Hollow plastic covers are slid over a robot's mast. Each end of each cover needs a part that centres it on the mast and keeps it from rattling.

- Mast: anodised tube, 40 mm across. The covers are pushed down it by hand, over up to a metre.
- Cover: wall 2.5 mm, with a 46 mm bore in its flat end. The part goes in from outside and must stay in while the cover slides.
- Against the cover's end lies a metal ring with a recess 53 mm across and 1 mm deep. The cover has to stand on the ring's rim, so anything outside the cover must fit in this recess.
- Forces: knocks on the cover, and the accessory of 0.5 kg that it may carry.
- Quantity: eight per robot, 8,000 a year.

The part must grip the cover, touch the tube without play and still slide, so it has to be soft. I mould it in TPE. At 8,000 a year a small tool, parted at the flange, pays for itself.

The plug is 46.5 mm across for a 46 mm bore and is pressed in. Its last 2 mm taper, to start it. A flange 52 mm across and 0.8 mm thick stops it and lies in the ring's recess. At 1 mm it would be just as thick as the recess is deep, and a flange moulded 0.1 mm too thick would lift the cover off the ring's rim. At 0.8 mm the cover itself stands on the ring.

Inside, only a narrow lip touches the tube. It measures 39.7 mm, a nip of 0.15 mm a side, and lies 7 mm in from the cover's end. The bore opens to both sides of it, so friction stays low over the long slide and the tube finds its way in from either end.

With a plain plug, the upper bush of a cover might not stay in. While the cover is pushed down, the lip drags this bush outward, and only friction in the 2.5 mm wall would hold it. The plug is squeezed by 0.25 mm a side; in a bore 0.2 mm too wide that falls to 0.15 mm, no more than the lip's own nip. So the plug has a bead behind the wall: 47.5 mm across, beginning 2.5 mm in from the flange, right behind the wall, and sloping down toward the plug's end. Even in that wide bore it overlaps the wall by 0.65 mm a side. A gap there would let the flange creep out, and at 0.8 mm it has only 0.2 mm to spare in the ring's recess. TPE is soft enough to be pressed through the bore with it, and to be stripped from the tool.

CAD program (OpenSCAD, mm):

```openscad
// Cover bush.

$fn = 96;

cover_bore = 46;
cover_wall = 2.5;
ring_t = 3;
ring_web = 1;
bush_flange = 52;
bush_length = 9;
bush_bore = 39.7;
bush_lip_z = 7;
bush_bead = 47.5;  // behind the cover's wall: it holds the bush against the lip's drag

ring_step = (ring_t - ring_web) / 2;
bush_flange_t = ring_step - 0.2;  // so that the cover itself stands on the ring's rim

outer = cover_bore / 2 + 0.25;
inner = bush_bore / 2;

rotate_extrude()
    polygon([
        [inner + 0.6, -bush_flange_t],
        [bush_flange / 2, -bush_flange_t],
        [bush_flange / 2, 0],
        [outer, 0],
        [outer, cover_wall],
        [bush_bead / 2, cover_wall],
        [outer - 0.1, bush_lip_z],
        [outer - 0.9, bush_length],
        [inner + 0.7, bush_length],
        [inner, bush_lip_z]
    ]);
```
